- Joins a rotor's fixed spindle housing, above in a wash chamber, to its lower bearing and drive in the dry space below.
- Datum: the plate's underside, on the rotor's axis.
- Below: pedestal flange 390/290 mm, eight M10 threads on a 356 mm circle from 22.5°.
- Below: bearing sleeve, spigot 130 mm rising 2.5 mm, flange 190 mm, six M8 clearance holes on 164 mm from 30°. Its bearing's 110 mm outer ring needs a stop 3 mm above the datum. The shaft is 58 mm.
- Above: housing, spigot 140 mm and 3 mm long, flange 210 mm, six M10 clearance holes on 176 mm from 0°.
- Four 25 mm tubes pass through on a 250 mm circle, at ±30°, 150° and 210°.
- Loads: 265 N sideways, 1.1 m above; 400 N m and an estimated 270 kg hung below.
- Water at 60 °C with surfactant; none may reach the drive.
- 30 a year.

Two things decide this plate: housing and bearing must share one axis, and water must stay above. I turn it from 316L, 390 mm across and 25 mm thick, and then drill it.

Recesses of 130 and 140 mm centre the sleeve and the housing. Between them the bore narrows to 96 mm, which leaves a 7 mm shoulder over the bearing's outer ring and 19 mm round the shaft.

Each face has an O-ring groove: 3.1 mm deep for a 4 mm cord on the pedestal, 2.3 mm for a 3 mm cord under the housing. The eight through holes lie outside the larger ring.

All other screw holes are blind. The M10 holes go 22 mm deep from above and leave 3 mm of floor, so a 22 mm plate would leak. That floor needs flat-bottomed holes: a 118° drill taken to 22 mm at full diameter would run its point 2.55 mm further and leave only 0.45 mm. So I drill them to 19 mm and finish them to 22 mm with an end mill. The M8 holes from below stand 30° away from them. The drive's reaction puts 400/(6 × 0.082) = 813 N on each M8 screw.

The tubes fit their holes closely, for welding. I bore these four holes to 25.2 mm, as a 25 mm hole would leave a 25 mm tube no play.

The part in CadQuery (millimetres):

```python
"""Base plate."""

from math import cos, radians, sin
import cadquery as cq

CLEAR = {3: 3.4, 4: 4.5, 5: 5.5, 6: 6.6, 8: 9, 10: 11, 12: 13.5}  # clearance holes, ISO 273 medium
PITCH = {3: 0.5, 4: 0.7, 5: 0.8, 6: 1, 8: 1.25, 10: 1.5, 12: 1.75, 24: 3}
CORE = {3: 2.5, 4: 3.3, 5: 4.2, 6: 5, 8: 6.8, 10: 8.5, 12: 10.2}  # tap drills, DIN 336
BASE_PLATE_D = 390
BASE_PLATE_T = 25
RECESS = 3
BASE_BOLTS, HOUSING_BOLTS, LANTERN_BOLTS = (178, 8, 22.5), (88, 6, 0), (82, 6, 30)  # radius, count, first angle
HOUSING_D = 140
SLEEVE_D = 130
LOWER_ABUTMENT = (96, 9)
O_RING_GROOVE, HOUSING_GROOVE = (149.5, 155, 3.1), (74, 78, 2.3)  # radii and depth
MANIFOLD_D = 25
MANIFOLD_PLAY = 0.2  # on the diameter of a hole that a tube is welded into
INNER_R = 125
INNER_ANGLES = (-30, 210, 30, 150)
CHAMFER = 0.5


def polar(r, angle):
    return r * cos(radians(angle)), r * sin(radians(angle))


def circle_of(r, count, start=0):
    return [polar(r, start + 360 * k / count) for k in range(count)]


def blind_tap(body, points, d, z, depth):
    """Tapped from the face at z, upward if depth is positive; the core hole goes three pitches further."""
    face = cq.Workplane("XY", origin=(0, 0, z))
    way = 1 if depth > 0 else -1
    thread = face.pushPoints(points).circle(d / 2).extrude(depth)
    core = face.pushPoints(points).circle(CORE[d] / 2).extrude(depth + way * 3 * PITCH[d])
    return body.cut(thread).cut(core)


def make_base_plate():
    # it has an O-ring in each face and its tapped holes are blind, so that no water gets down to the drive
    bore_r, sleeve_r, housing_r, rim_r = LOWER_ABUTMENT[0] / 2, SLEEVE_D / 2, HOUSING_D / 2, BASE_PLATE_D / 2
    seat = BASE_PLATE_T - RECESS - 0.5
    body = (
        cq.Workplane("XZ")
        .polyline([
            (bore_r, RECESS),
            (sleeve_r, RECESS),
            (sleeve_r, CHAMFER),
            (sleeve_r + CHAMFER, 0),
            (rim_r - CHAMFER, 0),
            (rim_r, CHAMFER),
            (rim_r, BASE_PLATE_T - CHAMFER),
            (rim_r - CHAMFER, BASE_PLATE_T),
            (housing_r + CHAMFER, BASE_PLATE_T),
            (housing_r, BASE_PLATE_T - CHAMFER),
            (housing_r, seat),
            (bore_r, seat),
        ])
        .close()
        .revolve(360, (0, 0, 0), (0, 1, 0))
    )

    bottom = cq.Workplane("XY")
    top = cq.Workplane("XY", origin=(0, 0, BASE_PLATE_T))
    inside, outside, depth = O_RING_GROOVE
    body = body.cut(bottom.circle(outside).circle(inside).extrude(depth))
    inside, outside, depth = HOUSING_GROOVE
    body = body.cut(top.circle(outside).circle(inside).extrude(-depth))

    body = body.cut(bottom.pushPoints(circle_of(*BASE_BOLTS)).circle(CLEAR[10] / 2).extrude(BASE_PLATE_T))
    # drilled to 19 and end-milled flat to 22, as a drill's point would leave 0.45 of the 3 mm floor
    body = blind_tap(body, circle_of(*HOUSING_BOLTS), 10, BASE_PLATE_T, -17.5)
    body = blind_tap(body, circle_of(*LANTERN_BOLTS), 8, 0, 16)
    manifolds = [polar(INNER_R, a) for a in INNER_ANGLES]
    return body.cut(bottom.pushPoints(manifolds).circle((MANIFOLD_D + MANIFOLD_PLAY) / 2).extrude(BASE_PLATE_T))


result = make_base_plate()
```
